- Closes a toy drone's battery tray and locks the pack in its bay. Datum: pack's nose y 0, bay floor z 0; mm.
- ABS tray: 19.1 x 61.8 outside, walls 1.1, rim at z 9.7, rear corners cut off by 4.7. The joint is permanent; for an ultrasonic weld the rim carries a ridge 0.5 wide and 0.25 high, which melts.
- The tray has a firm ledge across it at y 43.9 to 45.2, top z 9.45 over the middle 10.4 and z 8.7 beside it. Behind that, the tray is free down to z 7.65.
- A connector in the tray's nose, 6.2 wide, top at z 4.55, must be held down; the tray's wall is open above it.
- Bay ceiling: z 11.0, 1.0 thick, ending at y 56.1, with a window 6.2 wide from y 50.8 to 54.0.
- One thumb frees the pack, with under 10 N; it must click in by itself when pushed home.
- Thousands of swaps aren't expected; hundreds are. 100,000 a year.

One moulding can be both cover and latch, which saves a spring and its assembly. ABS welds to the tray and bends far enough for a short stroke.

The plate is 1.05 mm thick, with a shallow lip that centres it inside the walls. A slot 1 mm wide frees a tongue 10.4 mm wide, 1.3 mm thick and 14.2 mm long, rooted on the tray's ledge. Its barb stands 0.6 mm above the bay's ceiling. The front is a ramp, so it clicks in; the back is square and sits 0.2 mm from the window's edge.

The thumb presses on two ribs some 12.7 mm from the root, outside the bay. As a plain cantilever the tongue needs about 7 N to drop the barb by 0.6 mm, at roughly 30 MPa, and the root's own give will lower that.

A tab at the nose fills the opening in the tray's wall and holds the connector down. The nose's upper edge is chamfered for entry.

The part in FreeCAD (millimetres):

```python
"""Battery lid, in the aircraft's coordinates: the pack's nose is at y -20.8, the bay's floor at z 9.6."""

import math
import FreeCAD as App
import Part
from FreeCAD import Vector

WALL = 1.0  # ABS mouldings
DRAFT = 0.6
DECK_Z = 20.6
TAIL_Y = 33
CELL_L = 38
CELL_Y = -15.2
CASE_X, CASE_Y, CASE_Z, CASE_WALL, LID_Z, LID_TOP = 9.55, (-20.8, 41), 9.65, 1.1, 19.3, 20.35
PLUG_W = 6.2
PLUG_H = 3.4
NOSE_LEAD_IN = 0.7
TAIL_CHAMFER = 4.7
LATCH_W = 10.4
LATCH_T = 1.3
LATCH_ROOT_Y = 24.4
LATCH_END_Y = 38.6
LATCH_BARB_Y, LATCH_BARB_W, LATCH_CATCH = (30.2, 33), 5, 0.6
THUMB_RIBS_Y, THUMB_W, THUMB_H = (36.3, 38), 7.4, 1.2
PLUG_Z = CASE_Z + CASE_WALL
LOW, HIGH = 5, 40  # levels below and above the whole body, to which cuts run
UP = Vector(0, 0, 1)


def both(half):
    """A left half outline, completed by its mirror image."""
    return [*half, *((-x, y) for x, y in reversed(half) if x)]


def rect(x0, x1, y0, y1):
    return [(x0, y0), (x1, y0), (x1, y1), (x0, y1)]


def inset(points, by):
    """A counter-clockwise outline, moved inward."""
    corners, moved = [Vector(x, y, 0) for x, y in points], []
    for before, here, after in zip(corners[-1:] + corners, corners, corners[1:] + corners):
        a, b = (UP.cross(way).normalize() for way in (here - before, after - here))
        p = here + (a + b) * (by / (1 + a.dot(b)))
        moved.append((p.x, p.y))
    return moved


def plan(points, z=0.0, radius=0.0):
    """A level outline, with one radius for all corners."""
    corners = [Vector(x, y, z) for x, y in points]
    if not radius:
        return Part.makePolygon(corners + corners[:1])
    arcs = []
    for before, here, after in zip(corners[-1:] + corners, corners, corners[1:] + corners):
        a, b = (before - here).normalize(), (after - here).normalize()
        half = a.getAngle(b) / 2
        reach = radius / math.tan(half)
        middle = here + (a + b).normalize() * (radius / math.sin(half) - radius)
        arcs.append((here + a * reach, middle, here + b * reach))
    edges = []
    for last, arc in zip(arcs[-1:] + arcs, arcs):
        edges.append(Part.LineSegment(last[2], arc[0]).toShape())
        edges.append(Part.Arc(*arc).toShape())
    return Part.Wire(edges)


def prism(points, z0, z1, draft=0.0, radius=0.0):
    """An outline drawn from z0 to z1; with draft it narrows toward z1."""
    if not draft:
        return Part.Face(plan(points, z0, radius)).extrude(Vector(0, 0, z1 - z0))
    far = inset(points, abs(z1 - z0) * math.tan(math.radians(draft)))
    return Part.makeLoft([plan(points, z0, radius), plan(far, z1, radius)], True, True)


def across(profile, x0, x1):
    """A side profile (y, z), drawn across the aircraft."""
    points = [Vector(x0, y, z) for y, z in profile]
    return Part.Face(Part.makePolygon(points + points[:1])).extrude(Vector(x1 - x0, 0, 0))


CASE = both([(CASE_X, CASE_Y[0]), (CASE_X, CASE_Y[1] - TAIL_CHAMFER), (CASE_X - TAIL_CHAMFER, CASE_Y[1])])
PARTITION_Y = CELL_Y + CELL_L + 0.3


def latch_plan(more, root_y):
    """The tongue, or the slot round it; its end follows the case's."""
    x, y, corner = LATCH_W / 2 + more, LATCH_END_Y + more, 1.2 + 0.6 * more
    return both([(x, root_y), (x, y - corner), (x - corner, y)])


def nose_lead_in(z, way):
    """The chamfer on the pack's nose at its lower or upper edge."""
    y = CASE_Y[0]
    return across([(y - 1, z), (y + NOSE_LEAD_IN, z), (y - 1, z + way * (NOSE_LEAD_IN + 1))], -CASE_X - 1, CASE_X + 1)


def make_battery_lid():
    y0 = CASE_Y[0]
    lid = prism(CASE, LID_Z, LID_TOP, radius=1.2)
    lip = inset(CASE, CASE_WALL + 0.06)
    rim = prism(lip, LID_Z - 0.5, LID_Z, radius=0.5)
    rim = rim.cut(prism(inset(lip, WALL), 0, 30)).cut(prism(rect(-CASE_X, CASE_X, TAIL_Y, 50), 0, 30))
    lid = lid.fuse(rim)
    lid = lid.fuse(prism(rect(0.05 - PLUG_W / 2, PLUG_W / 2 - 0.05, y0 + 0.02, y0 + CASE_WALL + 0.1), LID_Z, PLUG_Z + PLUG_H, DRAFT))  # holds the plug down
    lid = lid.cut(nose_lead_in(LID_TOP, -1))
    lid = lid.cut(prism(latch_plan(1, LATCH_ROOT_Y), LOW, HIGH, radius=0.4))
    lid = lid.fuse(prism(latch_plan(0, PARTITION_Y), LID_TOP - LATCH_T, LID_TOP)).removeSplitter()
    (front, back), top = LATCH_BARB_Y, DECK_Z + LATCH_CATCH
    lid = lid.fuse(across([(front, LID_TOP), (back, LID_TOP), (back, top), (back - 0.6, top)], -LATCH_BARB_W / 2, LATCH_BARB_W / 2))
    for y in THUMB_RIBS_Y:
        lid = lid.fuse(prism(rect(-THUMB_W / 2, THUMB_W / 2, y - 0.55, y + 0.55), LID_TOP, LID_TOP + THUMB_H, 5, 0.4))
    return lid.removeSplitter()


result = make_battery_lid()
Part.show(result)
```
